Two secondary commands on a household robot are given by pressing round keys in its top. This is the key between the finger and the switch. Zero is the top face of the cover plate, and everything lies on one vertical axis.

- The cover plate is 2 mm thick and has a 13.4 mm hole.
- The deck under it lies from -3.3 to -6.1 mm, with a 15.5 mm hole.
- The switch has a 3 mm plunger with its top at -9.2 mm. It closes within 0.3 mm at 1.6 N.
- The key goes in from above before the cover plate is fitted, and must not fall out when the robot is turned over.
- A finger should find it without looking.

Each robot has two, so 600,000 are needed a year.

The key must pass 0.3 mm of travel to a switch 9.2 mm down and stay captive. A single polycarbonate moulding does this with no spring of its own, because the switch returns it.

The cap is 13 mm in diameter, which leaves 0.2 mm all round in the plate's hole. A flange of 15 mm lies under the plate with 0.4 mm of room above it, so the key rests on the switch and not against the plate. The flange clears the deck's hole by 0.25 mm a side.

A central stem, 3 mm thick at its root, reaches the plunger. The skirt is hollow with a wall of 1.5 mm, close to the 1.8 mm of the top, so that the visible face sinks little near its rim. Over the stem it will sink visibly as drawn: 3 mm of solid plastic stands on a top of 1.8 mm, which bears a rib of about 1.1 mm (60%) at most. Before the mould is cut, the stem must become a cross of 1 mm ribs, still 3 mm across.

The top is dished: its rim is level with the plate and its middle lies 0.4 mm lower, where the fingertip settles. The shape is round and needs no aligning.

The model, in build123d:

```python
"""Small button. z points up, and the brief's zero, the cover plate's top face, is at z = 85.3 (TOP_Z)."""

from collections import namedtuple
from functools import cache
from build123d import *

DRAFT = 0.6
TOP_Z = 85.3
SKIN_Z = 83.3
SMALL_BUTTON_R = 6.5
BOARD_Z, BOARD_T = 69.5, 1.6
BOARD_TOP = BOARD_Z + BOARD_T
ADD = Mode.ADD
AXES = {"x": Vector(1, 0, 0), "y": Vector(0, 1, 0), "z": Vector(0, 0, 1)}
Via = namedtuple("Via", "u v")  # a point on an arc between its neighbours


def outline(*points):
    """A face through corners (u, v), rounded corners (u, v, r) and arcs Via(u, v)."""
    spots, edges = [Vector(p[0], p[1]) for p in points], []
    for k, p in enumerate(points):
        after = (k + 1) % len(points)
        if isinstance(p, Via):
            edges.append(Edge.make_three_point_arc(spots[k - 1], spots[k], spots[after]))
        elif not isinstance(points[after], Via):
            edges.append(Edge.make_line(spots[k], spots[after]))
    face = Face(Wire(edges))
    for p, spot in zip(points, spots):
        if len(p) == 3 and p[2]:
            face = face.fillet_2d(p[2], [min(face.vertices(), key=lambda v: (Vector(v) - spot).length)])
    return face if face.normal_at().Z > 0 else -face


def disc(at, r):
    return Face(Wire.make_circle(r, Plane((*at, 0))))


def level(axis, at):
    """Sketches across z are (x, y), across x (y, z), across y (x, z)."""
    return {"z": Plane.XY.offset(at), "x": Plane.YZ.offset(at), "y": Plane.XZ.offset(-at)}[axis]


def drafted(sketch, start, end, axis="z", draft=DRAFT):
    """The sketch drawn from start to end; with a positive draft it narrows on the way."""
    plane, way = level(axis, start), AXES[axis] * (end - start)
    solid = Solid.extrude(plane * sketch.faces()[0], way)
    if draft:
        walls = [f for f in solid.faces() if abs(f.normal_at().dot(AXES[axis])) < 0.01]
        solid = solid.draft(walls, Plane(plane.origin, z_dir=way), draft)
    return solid


def turned(*profile, at=(0, 0), start=0, angle=360):
    """A profile (r, z) revolved about an upright axis."""
    return Solid.revolve(Location((*at, 0), start) * (Plane.XZ * outline(*profile)), angle, Axis((*at, 0), (0, 0, 1)))


def bosses(places, d, start, end, axis="z", draft=DRAFT, mode=ADD):
    add([drafted(disc(at, d / 2), start, end, axis, draft) for at in places], mode=mode)


ORIGIN = [(0, 0)]
SWITCH_TOP, BUTTON_LIFT = BOARD_TOP + 5, 0.4  # a button rests on its switch, with this much room over its flange


@cache
def make_small_button():
    r, flange = SMALL_BUTTON_R, SKIN_Z - BUTTON_LIFT
    with BuildPart() as button:
        add(turned((0, SKIN_Z - 0.2), (0, TOP_Z - 0.4), Via(3, TOP_Z - 0.3), (r - 0.5, TOP_Z), (r, TOP_Z - 0.3), (r, flange), (r + 1, flange), (r + 1, flange - 1.1), (r - 1.5, flange - 1.1), (r - 1.5, SKIN_Z - 0.2)))
        bosses(ORIGIN, 3, SKIN_Z, SWITCH_TOP)
    return button.part


result = make_small_button()
```
